Infusion bottles, vials and bags hang in a row above a pharmacy machine, and this part is the beam that carries them. It rests on the flat tops of two 20 mm square posts, 386 mm apart between centres, each with an M6 thread in its middle. Six hangers are clamped anywhere along it by saddles that drop over the beam; a saddle is 20.4 mm wide inside with side walls 15 mm deep, and a screw in its rear wall presses forward. Together the containers weigh up to 6 kg and hang up to 90 mm in front. The next beam begins 19 mm beyond one post's side face, alcohol wipes are constant, and 80 beams are needed a year.

A stock flat bar does this with a saw and a drill. 304 in 20 × 10 mm fits the saddles with 0.4 mm of play and is as wide as the posts. At 406 mm long its ends finish flush with the posts.

With all 60 N in the middle, 60 × 386 / 4 = 5,790 N mm on 333 mm³ gives 17 MPa, and the bar sags about 0.2 mm. The containers hang forward and also twist it: 60 N × 90 mm, half to each post, adds some 5 MPa.

Each end has one countersunk M6 hole over the post's thread, so the saddles slide over the screw heads. The countersink leaves 3.3 mm to each edge. The bar is passivated.

CAD program (CadQuery, mm):

```python
"""Rack rail."""

import cadquery as cq

BAR_X = 192.5
UPRIGHT = 15
POST = 20
POST_WALL = 2
POST_PLAY = (POST - 2 * POST_WALL - UPRIGHT) / 2
POST_X = BAR_X + POST_PLAY
RACK_RAIL_T = 10
CLEAR = {3: 3.4, 4: 4.5, 5: 5.5, 6: 6.6}

rail = (
    cq.Workplane("XY")
    .box(2 * POST_X + POST, POST, RACK_RAIL_T, centered=(True, True, False))
    .faces(">Z")
    .workplane(origin=(0, 0, RACK_RAIL_T))
    .pushPoints([(side * POST_X, 0) for side in (-1, 1)])
    .cskHole(CLEAR[6], 2.24 * 6, 90)
)

result = rail
```
